Design the former for the coil of a small inductive sensor. The coil has 30 turns of litz, each of 8 strands of 0.05 mm, and is wound by machine.

The former sits in a ferrite pot core that is open to the front. From the core's front face:
- the core's centre post is 2.6 mm across;
- the window round it is 5.8 mm across and 2.9 mm deep;
- two slots, 1.8 mm wide, pass through the core's back on opposite sides, from 1.9 mm off the axis outwards.

The former must not stand proud of the front face. The ferrite varies by 1%, so allow for that. Both coil leads leave backwards through one slot, and resin enters by the slots. Give the winding at least 1 mm² of section, as close to the front as possible. Ambient temperature is -25 to +70 °C. Make 100,000 a year.

Range depends on how near the coil is to the front, so the front flange is only 0.6 mm thick. PA6 flows into such walls and stays tough while the litz is pulled tight.

The spool is 2.7 mm long in a 2.9 mm window, so it can sit level with the front face without touching the window's bottom. A 2.8 mm bore on the post and 5.6 mm flanges in the window each leave 0.1 mm a side, more than the ferrite's scatter takes. The hub is 4 mm across. Between the flanges that gives 1.5 x 0.8 = 1.2 mm² for the winding; the copper itself fills 30 x 8 x 0.00196 = 0.47 mm².

Two notches, 1.8 mm wide, cut the rear flange down to the hub, in line with the core's slots. Leads and resin pass there, while the front flange stays whole. The flanges trap the mould along the axis, so its halves part through the axis and a pin forms the bore.

The part in build123d (millimetres):

```python
"""Spool."""

from build123d import *

CORE_D = 7.4
SLOT_W = 1.8
SLOT_R = 1.9
SPOOL_BORE, SPOOL_HUB, SPOOL_D, SPOOL_L, FLANGE_T = 2.8, 4, 5.6, 2.7, 0.6
BASE = (Align.CENTER, Align.CENTER, Align.MIN)


def lead_slots():
    """Two openings that let the resin in; the coil's leads leave by the upper one."""
    with BuildSketch() as slots:
        with PolarLocations(SLOT_R, 2, start_angle=90):
            Rectangle(CORE_D / 2, SLOT_W, align=(Align.MIN, Align.CENTER))
    return slots.sketch


with BuildPart() as spool:
    with Locations((0, 0, SPOOL_L - FLANGE_T)):
        Cylinder(SPOOL_D / 2, FLANGE_T, align=BASE)
    extrude(lead_slots(), SPOOL_L, mode=Mode.SUBTRACT)
    Cylinder(SPOOL_HUB / 2, SPOOL_L, align=BASE)
    Cylinder(SPOOL_D / 2, FLANGE_T, align=BASE)
    Hole(SPOOL_BORE / 2)

result = spool.part
```
